- Closes the lowest part of a machine's side between two posts, against reaching in and against kicks.
- Datum: midway between the posts, at floor level. The posts' near edges are at x = ±370; each is 100 mm wide.
- A bottom rail joins them, flush outside, its top 200 mm up.
- One post carries a lifting seat, 15 mm thick, that covers its face from 5 mm beyond the near edge outward, up to 290 mm.
- Another guard starts 547 mm up, flush with this one.
- M5 threads in the posts: x = ±390, 325 and 525 mm up.
- The lifting seat is on the left post on one side of the machine and on the right post on the other.
- 30 a year.

The lifting seat decides the outline. Up to 305 mm above the floor the sheet is only 732 mm wide, so it passes between the posts and stays 9 mm from the seat. Above that it widens to 810 mm and laps each post by 35 mm, where the screws go. The step is 15 mm above the seat.

Both ends are notched alike, though only one meets a seat, so one part serves both sides of the machine.

It is flat 2 mm DC01 sheet, laser-cut and powder coated; this low down nobody needs to see through it, and steel takes kicks. The lower edge laps the bottom rail by 25 mm without screws. The top ends at 545 mm, 2 mm under the next guard. Four 6.6 mm holes give the M5 screws room for a welded frame's errors.

The part in CadQuery (millimetres):

```python
"""Side skirt. x counts from midway between the posts, y from the lower edge, 175 mm above the floor."""

import cadquery as cq

CLEAR = {3: 3.4, 4: 4.5, 5: 5.5, 6: 6.6, 8: 9, 10: 11, 12: 13.5}  # ISO 273 medium

SHEET_T = 2
SKIRT = [(-366, 0, 3), (366, 0, 3), (366, 130, 5), (405, 130, 3), (405, 370, 3), (-405, 370, 3), (-405, 130, 3), (-366, 130, 5)]
SKIRT_HOLES = [(x, y) for x in (-390, 390) for y in (150, 350)]


def plate(corners, t, *holes):
    """A flat piece on z = 0 through corners (x, y, radius); holes: (diameter, places)."""
    part = cq.Workplane("XY").polyline([c[:2] for c in corners]).close().extrude(t)
    for x, y, r in corners:
        if r:
            part = part.edges(cq.selectors.NearestToPointSelector((x, y, t / 2))).fillet(r)
    for d, places in holes:
        part = part.faces(">Z").workplane(origin=(0, 0, 0)).pushPoints(places).hole(d)
    return part


result = plate(SKIRT, SHEET_T, (CLEAR[6], SKIRT_HOLES))
```
